A flameproof control box for coal mines has a terminal chamber on its roof. This part is that roof: it closes the box and carries the wiring between the two spaces.

Datum: the part's centre; x along the box, y to the rear, top face up, mm.

- Box: 332 long and 96 deep from its back face to its front frame; end and back walls are 12 thick. All seams are welded pressure-tight.
- Chamber: 200 × 100, centred (8,−8), its foot welded on. Its front wall lies beyond this plate, on the front frame, which is 16 thick and flush with the plate's top.
- Sealed bushings, with threads 12 long: M30 × 1.5 at (36,−28), M20 × 1.5 at (80,−30).
- Terminal blocks, on M3 screws from above: (−74,8), (26,8), (−70,−36), (6,−36), (52,16), (92,16).
- Earth terminal: M4 at (39,24).
- Screw holes must keep 3 mm of metal beneath them.
- Assume 1 MPa of explosion pressure.
- 40 a year.

Pressure alone would allow a thinner plate: over the 84 mm between back wall and frame, 12 mm of steel sees 84²/(2 × 12²) = 25 MPa at 1 MPa. The threads settle it. At 12 mm the bushings engage eight pitches of 1.5, and blind holes fit without breaking through.

So the roof is a flat plate of S235, 332 × 96 × 12, which welds readily. It lies over the end and back walls. The bushing holes go right through and are tapped M30 and M20.

The six M3 holes and the M4 earth hole have 5.5 mm of thread, then run-out for the tap and the drill's point. The deepest, the M4, still leaves 3.4 mm beneath it. Nothing is welded on for the terminals, so the top stays flat.

The part in build123d (millimetres):

```python
"""Box top, built up from the centre of its underside."""

from build123d import *

TAP_DRILL = {3: 2.5, 4: 3.3, 5: 4.2, 6: 5, 8: 6.8, 10: 8.5}
PITCH = {3: 0.5, 4: 0.7, 5: 0.8, 6: 1, 8: 1.25, 10: 1.5}
BLIND_THREAD_L = 5.5
BACK_T = 8
BOX_L = 332
BOX_BACK = BACK_T / 2
BOX_FRONT = 128
WALL = 12
FRAME_T = 16
FRONT_T = 12
FRAME_AT = BOX_FRONT - FRONT_T - FRAME_T
BOX_DEPTH = FRAME_AT - BOX_BACK
BOX_MID = BOX_BACK + BOX_DEPTH / 2
CHAMBER_AT = (8, 60)
BUSHINGS = {"Bushing": ((28, -20), 30, 24), "Mains bushing": ((72, -22), 20, 14)}  # place, thread, bore
TERMINALS = {"Phase terminals": ((-32, 16), (110, 20, 17)), "Signal terminals": ((-40, -28), (86, 22, 26)), "Mains terminals": ((64, 24), (50, 26, 22))}
EARTH_AT = (31, 32)


def about(centre, places):
    return [(centre[0] + x, centre[1] + y) for x, y in places]


def end_holes(size):
    return [(k * (size[0] / 2 - 5), 0) for k in (-1, 1)]


TERMINAL_SCREWS = [hole for at, size in TERMINALS.values() for hole in about(at, end_holes(size))]


def discs(places, diameter, z=0):
    with BuildSketch(Plane.XY.offset(z)) as holes:
        with Locations(*places):
            Circle(diameter / 2)
    return holes.sketch


def blind_taps(places, thread, length, plane):
    """Blind tapped holes that go down from the plane: thread, three more pitches of tap drill, and the drill's point."""
    drill, depth = TAP_DRILL[thread], length + 3 * PITCH[thread]
    with BuildPart() as hole:
        with BuildSketch(Plane.XZ):
            Polygon((0, 0), (0, -depth - 0.3 * drill), (drill / 2, -depth), (drill / 2, -length), (thread / 2, -length), (thread / 2, 0), align=None)
        revolve(axis=Axis.Z)
    return [plane.location * Pos(*at) * hole.part for at in places]


def on_top(places):
    """From places in the chamber to the top plate's own x and y."""
    return about((CHAMBER_AT[0], BOX_MID - CHAMBER_AT[1]), places)


with BuildPart() as top:
    Box(BOX_L, BOX_DEPTH, WALL, align=(Align.CENTER, Align.CENTER, Align.MIN))
    for at, thread_d, _ in BUSHINGS.values():
        extrude(discs(on_top([at]), thread_d), WALL, mode=Mode.SUBTRACT)  # M30 and M20 x 1.5
    add(blind_taps(on_top(TERMINAL_SCREWS), 3, BLIND_THREAD_L, Plane.XY.offset(WALL)), mode=Mode.SUBTRACT)
    add(blind_taps(on_top([EARTH_AT]), 4, BLIND_THREAD_L, Plane.XY.offset(WALL)), mode=Mode.SUBTRACT)

result = top.part
```
